- Keeps two linear ball bushings apart inside one through bore of a sliding carriage.
- Bore: 28 mm in diameter, 103 mm long, two such bores in each machine.
- Bushings: 28 mm outside, 37 mm long, one flush with each end of the bore. A washer at each end keeps them from coming out.
- A 16 mm hardened shaft runs through and must never touch the part.
- The part has to slide in by hand before the bushings.
- Load: only the light axial push of the bushings as the carriage changes direction.
- 800 needed a year, in oil mist.

What is left between the bushings is 103 − 2 × 37 = 29 mm, and that is the sleeve's length. Without it, either bushing could creep inward, away from its washer.

The outside is 27.7 mm, so the sleeve drops into the 28 mm bore by hand. The 22 mm inside clears the shaft by 3 mm all round and still leaves a wall of 2.85 mm, which bears on the bushings' outer rims.

The push is small, so strength doesn't choose the material. 6061-T6 turns quickly, doesn't rust in the closed bore and needs no finish. All four edges have 0.5 mm chamfers, so no burr holds it off the bushings.

The part in build123d (millimetres):

```python
"""Kick spacer."""

from build123d import *

EDGE = 0.5
GUIDE_D = 16
DECK_X = (-57, 46)
KICK_BUSH = (GUIDE_D, 28, 37)
KICK_SPACER_STEPS = (0, [(KICK_BUSH[1] - 0.3, DECK_X[1] - DECK_X[0] - 2 * KICK_BUSH[2])])
KICK_SPACER_BORE = 22


def spun(points, mode=Mode.ADD):
    """Revolves (radius, z) points about z."""
    with BuildSketch(Plane.XZ) as half:
        Polygon(*points, align=None)
    revolve(half.sketch, Axis.Z, mode=mode)


def outline(steps, edge=EDGE):
    """(radius, z) along a stepped shaft. Ends and shoulders are chamfered; the edges of grooves are left square."""
    z, rows = steps
    sizes = [0, *(d for d, _ in rows), 0]
    groove = lambda k: 0 < k < len(sizes) - 1 and sizes[k - 1] > sizes[k] < sizes[k + 1]
    points = []
    for k, (d, to) in enumerate(rows, 1):
        start, end = (d - sizes[n] > 3 * edge and not groove(n) for n in (k - 1, k + 1))
        points += [(d / 2 - edge, z), (d / 2, z + edge)] if start else [(d / 2, z)]
        points += [(d / 2, to - edge), (d / 2 - edge, to)] if end else [(d / 2, to)]
        z = to
    return points


def turned(steps, bore=0):
    points = outline(steps)
    low, high, r = points[0][1], points[-1][1], bore / 2
    spun(points + ([(r + EDGE, high), (r, high - EDGE), (r, low + EDGE), (r + EDGE, low)] if bore else [(0, high), (0, low)]))


steps = KICK_SPACER_STEPS
bore = KICK_SPACER_BORE

with BuildPart() as ring:
    turned(steps, bore)

result = ring.part
```
